A drone lands on four carbon tubes, 10 mm outside and 8 mm inside, cut square at the end. Each tube needs an end piece that grips tarmac, gravel or a wet pad and keeps the thin carbon edge from splintering. The leg leans 28 degrees from plumb, and a hard landing puts 123 N on it. The piece must stay on in flight, yet a crew should be able to replace a worn one by hand. It sees sun, rain and -25 to 38 °C. Yearly need: 800.

A rubber cap does all of this in one piece. EPDM stays flexible in frost and withstands sun and ozone.

The bore is 9.4 mm for a 10 mm tube, so the rubber is stretched by 6% and grips over 13 mm of length. It needs no glue, and a worn foot pulls off.

The sole is 4 mm thick. In a hard landing the tube's end presses on it with 123 x cos 28° = 109 N over 28 mm², about 4 MPa, so the sole is more than twice as thick as the 1.8 mm side wall. Because the leg leans, the foot lands on its edge, which is rounded to 3.5 mm. A plain cup, 13 mm across and 17 mm long, leaves a simple mould with one core and no undercuts.

The model, in CadQuery:

```python
"""Foot."""

import cadquery as cq

LEG_D = 10
FOOT_D, FOOT_L, FOOT_SOLE, FOOT_R, FOOT_GRIP = 13, 17, 4, 3.5, 0.6


def make_foot():
    return (
        cq.Workplane("XY")
        .circle(FOOT_D / 2)
        .extrude(FOOT_L)
        .faces("<Z")
        .edges()
        .fillet(FOOT_R)
        .faces(">Z")
        .workplane(origin=(0, 0, FOOT_L))
        .hole(LEG_D - FOOT_GRIP, FOOT_L - FOOT_SOLE)
    )


result = make_foot()
```
